- Guards the tail of a 20 kg robotic mower when it backs into something at up to 0.5 m/s, and knocks thick clods off both drive tyres.
- Coordinates in mm from the ground under the rear axle's middle: x to the tail, y right, z up.
- Four bosses, 8.4 across, end at x = 112 and take screws along x: y = ±42, z = 82 and 100.
- The battery well's rear wall stands at x = 102 between y = ±72.
- Tyres: radius 112 about x = 0, z = 112, from 199 to 273 on each side of the middle.
- A carrying handle passes above, its underside at z = 140 and its rear edge at x = 164; fingers must get round it.
- Keep at least 50 above the lawn.
- Mud, stones, frost, hose. 5,000 a year.

The bar has to lie close behind the battery well in the middle, yet clear the tyres, which reach 10 mm farther back. So I crank its open front, which lies at x = 103 between the wheels and at 114 to 129 behind each tyre. Its back runs straight across at x = 185.

It is a polypropylene channel with 3 mm walls, open toward the front. Polypropylene gives under a knock and shrugs off mud, and an impact-modified grade stays tough in frost. Ten cross ribs tie the channel's walls together, so the bar doesn't fold when one end is hit. From 56 to 113 mm high, it stays well below the handle.

The back lies 21 mm past the handle, so that a wall or a tree meets the bar first. A slimmer bar, with its back at x = 127 in the middle and 152 at the ends, would leave the handle sticking out by 37 and 12 mm, to be hit first. The ends can give 16.5 mm along x before they meet the tyres, and are then still 4.5 mm past the handle. The mower is 21 mm longer for it.

Under the handle, out to 135 mm on each side of the middle, whatever lies behind x = 127 stays below z = 100, which leaves at least 40 mm for fingers. The underside rises to z = 64 at the back, so the tail clears a slope of 21° when the mower backs onto it.

The front edges follow the tyre at a distance of at least 15 mm. They break off thick clods but don't scrape the tread clean; a closer edge would risk trapping stones.

Two pockets, each for a pair of screws, have their floors 70 mm below the back, which keeps the heads out of reach of a knock; a driver with a 100 mm blade reaches them. Everything opens along x, so the bar is drawn toward the tail without slides.

The model, in CadQuery:

```python
"""Rear bar. A ribbed channel that guards the tail and knocks thick clods off the tyres."""

import math
import cadquery as cq

WALL = 3
LEAN = math.tan(math.radians(1.2))  # draft of walls
RIB_LEAN = math.tan(math.radians(0.6))  # draft of ribs
CLEARANCE = 4.6  # clearance hole for a 4.2 thread-forming screw
BAR_Z = (56, 113)
BAR_SCREWS = [(y, z) for y in (-42, 42) for z in (82, 100)]
BAR_X, BAR_FRONT, BAR_WEB, BAR_BACK = 112, 103, 127, 185  # face that lies on the bosses, open front, web above the step for fingers, and back past the handle


def both(half):
    """A half outline and its mirror image."""
    return half + [(u, -v, r) for u, v, r in reversed(half) if v]


def oblong(length, width, radius, at=(0, 0)):
    return [(at[0] + a * length / 2, at[1] + b * width / 2, radius) for a, b in ((1, 1), (-1, 1), (-1, -1), (1, -1))]


def moved_in(points, inset):
    """The same outline, counter-clockwise and moved inward by inset."""
    if sum(a[0] * b[1] - a[1] * b[0] for a, b in zip(points, points[1:] + points[:1])) < 0:
        points = points[::-1]
    moved = []
    for corner, radius, _, _, turn, inward in bends(points):
        corner = corner + inward * (inset / math.cos(turn / 2))
        moved.append((corner.x, corner.y, radius and max(radius - math.copysign(1, turn) * inset, 0.5)))
    return moved


def bends(points):
    """For each corner: its place and radius, the ways in and out, the angle between them, and the bisector to the left."""
    corners = [cq.Vector(u, v, 0) for u, v, _ in points]
    for k, corner in enumerate(corners):
        come, go = (corner - corners[k - 1]).normalized(), (corners[(k + 1) % len(corners)] - corner).normalized()
        yield corner, points[k][2], come, go, math.atan2(come.cross(go).z, come.dot(go)), cq.Vector(-come.y - go.y, come.x + go.x, 0).normalized()


def outline(points, z=0, inset=0, on="XY"):
    """The closed wire through rounded corners at height z, moved inward by inset."""
    sketch = cq.Workplane(on).workplane(offset=z)
    for k, (corner, radius, come, go, turn, inward) in enumerate(bends(moved_in(points, inset))):
        reach = radius * math.tan(abs(turn) / 2)
        start, end = corner - come * reach, corner + go * reach
        sketch = sketch.lineTo(start.x, start.y) if k else sketch.moveTo(start.x, start.y)
        if radius:
            middle = corner + inward * math.copysign(radius / math.cos(turn / 2) - radius, turn)
            sketch = sketch.threePointArc((middle.x, middle.y), (end.x, end.y))
    return sketch.close()


def stack(points, *levels, on="XY"):
    """A solid through one outline at several (height, inset)."""
    wires = [outline(points, z, inset, on).val() for z, inset in levels]
    return cq.Workplane(obj=cq.Solid.makeLoft(wires, True))


def drafted(points, z0, z1, inset=0, lean=LEAN, on="XY"):
    """The outline at z0, narrowing toward z1; a negative lean widens it."""
    return stack(points, (z0, inset), (z1, inset + lean * abs(z1 - z0)), on=on)


def prism(points, z0, z1, inset=0, on="XY"):
    return outline(points, z0, inset, on).extrude(z1 - z0)


def across(points, inset=0, y0=-300, y1=300):
    """A side view (x, z), extruded across the mower."""
    return prism(points, -y1, -y0, inset, "XZ")


def bar_body(wall=0):
    """A channel that reaches past the handle, with a step under it for fingers; its screws lie in two pockets."""
    (low, high), front, web, bevel = BAR_Z, 85 - 2 * wall, BAR_WEB - wall, 3 + 0.6 * wall
    side = [(front, low - 1.6, 0), (160, low, 6), (BAR_BACK, 64, 6), (BAR_BACK, high - 1, 6), (front, high + 1.5, 0)]
    plan = [(BAR_BACK + 5, 256, 25), (80 - 2 * wall, 264, 0)]
    step = stack(oblong(276, 40, 6, (0, 117)), (web, bevel - wall), (web + bevel, -wall), (BAR_BACK + 2, -wall - 60 * LEAN), on="YZ")
    seats = [(y, (BAR_SCREWS[0][1] + BAR_SCREWS[1][1]) / 2) for y, _ in BAR_SCREWS[::2]]
    body = across(side, wall).intersect(prism(both(plan), 40, 130, wall))
    for at in seats:
        body = body.cut(drafted(oblong(10, 28, 4.6, at), BAR_X + WALL - wall, BAR_BACK + 1, -0.85 * wall, -2 * LEAN, "YZ"))
    return body.cut(step)


def bar_relief():
    """The bar's open front, clear of the well and the tyres."""
    tyre = across([(50, 20, 0), (BAR_FRONT - 4, 20, 0), (114, 56, 0), (126, 82, 40), (133, 150, 0), (50, 150, 0)])
    return tyre.intersect(prism(both([(BAR_FRONT, 146, 20), (140, 198, 0), (140, 295, 0), (40, 295, 0)]), 10, 160))


bar = bar_body().cut(bar_body(WALL))

# ribs, thin at the open front, that end inside the walls
rib_limit = bar_body(WALL / 2)
for y in (76, 116, 160, 204, 232):
    for s in (-1, 1):
        section = oblong(1.2, BAR_Z[1] - BAR_Z[0] + 6, 0, (s * y, (BAR_Z[0] + BAR_Z[1]) / 2))
        rib = drafted(section, 100, BAR_BACK, lean=-RIB_LEAN, on="YZ")
        bar = bar.union(rib.intersect(rib_limit))

screw_holes = cq.Workplane("YZ").workplane(offset=BAR_X - 1).pushPoints(BAR_SCREWS).circle(CLEARANCE / 2).extrude(5)
bar = bar.cut(bar_relief()).cut(screw_holes)

result = bar
```
